Small rubber bands lift the forearm in a child's arm support, and each end of them needs an anchor that a parent can loop them over by hand. That makes four anchors in a device, 60 a year.

The same part goes in two places. In one it stands in a hole 7.2 mm wide and 5 mm deep; in the other on a flat bar. In both an M4 × 30 button-head screw passes through it, with 14 mm of the screw needed beyond its foot.

Up to six bands lie side by side, each 1.5 mm wide. Together they pull with about 20 N, square to the axis. Sleeves and small fingers brush past the outer end, so the screw's head shouldn't stand out.

Six bands take 9 mm, and the deeper of the two places hides 5 mm of the foot. A stem 14.8 mm long leaves 9.8 mm free there, so all six fit. Its diameter is 7 mm, an easy fit in the 7.2 mm hole.

I turn it from aluminium 6061-T6 and anodise it black. Strength is no issue: 20 N at the far end of the stem is 0.3 N m, and a tube 7 mm outside and 4.1 inside sees about 10 MPa.

A cap 12.5 mm across keeps the bands on, yet they still stretch over it by hand. Its outer edge is rounded at 1.5 mm for the sleeves. The screw's head sits in a recess 8 mm wide, on a seat 16 mm from the foot, which leaves the 14 mm of screw beyond it. The stem's foot has a small chamfer to find the hole.

The model, in OpenSCAD:

```openscad
// Band post.

$fn = 96;

LEAD_IN = 0.3;
EDGE_R = 1.5;
POST_D = 7;
POST_STEM = 14.8;
POST_SEAT = 16;
POST_CAP = 12.5;
POST_BORE = 4.1;
HEAD_ROOM = 8;
CAP_T = 3.4;

stem = POST_D / 2;
cap = POST_CAP / 2;
bore = POST_BORE / 2;
room = HEAD_ROOM / 2;
neck = POST_STEM;
top = POST_STEM + CAP_T;

// The rounded outer edge of the cap, from its side to its top.
edge = [for (i = [0 : $fn / 4])
    let (a = i * 360 / $fn)
    [cap - EDGE_R + EDGE_R * cos(a), top - EDGE_R + EDGE_R * sin(a)]];

// The profile (radius, height) revolved about Z.
rotate_extrude()
    polygon(concat(
        [[bore, 0], [stem - LEAD_IN, 0], [stem, LEAD_IN], [stem, neck],
         [cap - LEAD_IN, neck], [cap, neck + LEAD_IN]],
        edge,
        [[room, top], [room, POST_SEAT], [bore, POST_SEAT]]
    ));
```
